- Upright band under each end of a steel welding table's top; one design serves both ends.
- Datum: middle of its length, outer face, underside of the top; depths run down.
- Legs, outside it: M8 at ±508 (19 and 85 deep) and ±543 (51 deep).
- Top: M8 screws from below at −400, 0 and 400, 23 in from the outer face.
- Inside: stiffeners at ±105 and drawer hangers at ±463, M8, 26 deep. At the other end, one hanger position anchors the torch cable.
- Push handle, one end only: M6 at ±147, 65 and 85 deep; 300 N.
- Room: ±567 along; the drawer slides out 140 below the top.
- Load: 2 kN at mid-length, plus 675 N of the top's weight.
- Spatter and dust. 1,200 a year.

Folding gives both faces that this piece needs: a 134 mm upright for legs and fittings, and a 40 mm flange under the top. It is 3 mm S235, laser-cut, bent once and powder-coated.

The depth leaves 6 mm above the drawer. As a beam between the legs' bolts, 1016 mm apart, it sees 2000 × 1.016 / 4 + 675 × 1.016 / 8 = 594 N m. That is about 50 MPa at the lower edge. Length is 1130 mm, 2 mm short of its room at each end.

Both ends carry every hole, also where no handle or drawer hangs. A few spare holes cost seconds of laser time, while a second design would need its own stock and could be fitted at the wrong end. The lower edge also has two shallow notches, and the face a row of Ø5 holes on each side.

The part in CadQuery (millimetres):

```python
"""End apron. z is the height above the floor: the brief's datum, the underside of the top, lies at z = 926."""

import cadquery as cq

TOP_T = 12
TOP_Z = 938
GRID = 50
FRAME_Y = 573
SHEET = 3
FRAME_Z = TOP_Z - TOP_T
APRON_Z, APRON_FLANGE, APRON_ROW_Z, SIDE_END = 792, 40, 845, 8
APRON_NOTCH_INSET, APRON_NOTCH_L, APRON_NOTCH_H = 158, 40, 6
APRON_BOLTS = [(65, 907), (30, 875), (65, 841)]  # from the corner, height
TOP_BOLT_INSET = 26
TOP_BOLTS_Y = (-400, 0, 400)
BEARER_BOLT = (105, 900)
HANGER_BOLT = (463, 900)
HANDLE_Y = 130
HANDLE_Z = 851
BLOCK_W = 34
BLOCK_PITCH = 20
CLEAR = {2: 2.4, 2.5: 2.9, 3: 3.4, 4: 4.5, 5: 5.5, 6: 6.6, 8: 9, 10: 11, 12: 13.5}


def wall_holes(d, spots):
    """Holes through a wall that faces -y, at (x, z)."""
    return cq.Workplane("XZ").pushPoints(spots).circle(d / 2).extrude(-5)


def both_ends(half, spots):
    return [(side * (half - inset), z) for inset, z in spots for side in (-1, 1)]


def both_sides(*spots):
    return [(side * x, z) for x, z in spots for side in (-1, 1)]


def apron_blank(half):
    """The folded sheet; the bend has the inside radius SHEET."""
    return (
        cq.Workplane("YZ")
        .polyline([
            (APRON_FLANGE, FRAME_Z),
            (0, FRAME_Z),
            (0, APRON_Z),
            (SHEET, APRON_Z),
            (SHEET, FRAME_Z - SHEET),
            (APRON_FLANGE, FRAME_Z - SHEET),
        ])
        .close()
        .extrude(half, both=True)
        .edges(cq.selectors.NearestToPointSelector((0, 0, FRAME_Z)))
        .fillet(2 * SHEET)
        .edges(cq.selectors.NearestToPointSelector((0, SHEET, FRAME_Z - SHEET)))
        .fillet(SHEET)
    )


def apron_notches(half):
    return (
        cq.Workplane("XY", origin=(0, 0, APRON_Z))
        .pushPoints([(side * (half - APRON_NOTCH_INSET), 0) for side in (-1, 1)])
        .box(APRON_NOTCH_L, 4 * SHEET, 2 * APRON_NOTCH_H)
    )


HANDLE_SCREWS = both_sides(*[(HANDLE_Y + BLOCK_W / 2, HANDLE_Z + side * BLOCK_PITCH / 2) for side in (-1, 1)])

top_holes = (
    cq.Workplane("XY", origin=(0, 0, FRAME_Z))
    .pushPoints([(x, TOP_BOLT_INSET - SHEET) for x in TOP_BOLTS_Y])
    .circle(CLEAR[8] / 2)
    .extrude(-SHEET)
)

result = (
    apron_blank(FRAME_Y - SIDE_END)
    .cut(wall_holes(CLEAR[8], both_ends(FRAME_Y, APRON_BOLTS) + both_sides(BEARER_BOLT, HANGER_BOLT)))
    .cut(wall_holes(CLEAR[6], HANDLE_SCREWS))
    .cut(apron_notches(FRAME_Y))
    .cut(wall_holes(5, both_sides(*[(k * GRID - 10, APRON_ROW_Z) for k in range(6, 10)])))
    .cut(top_holes)
)
```
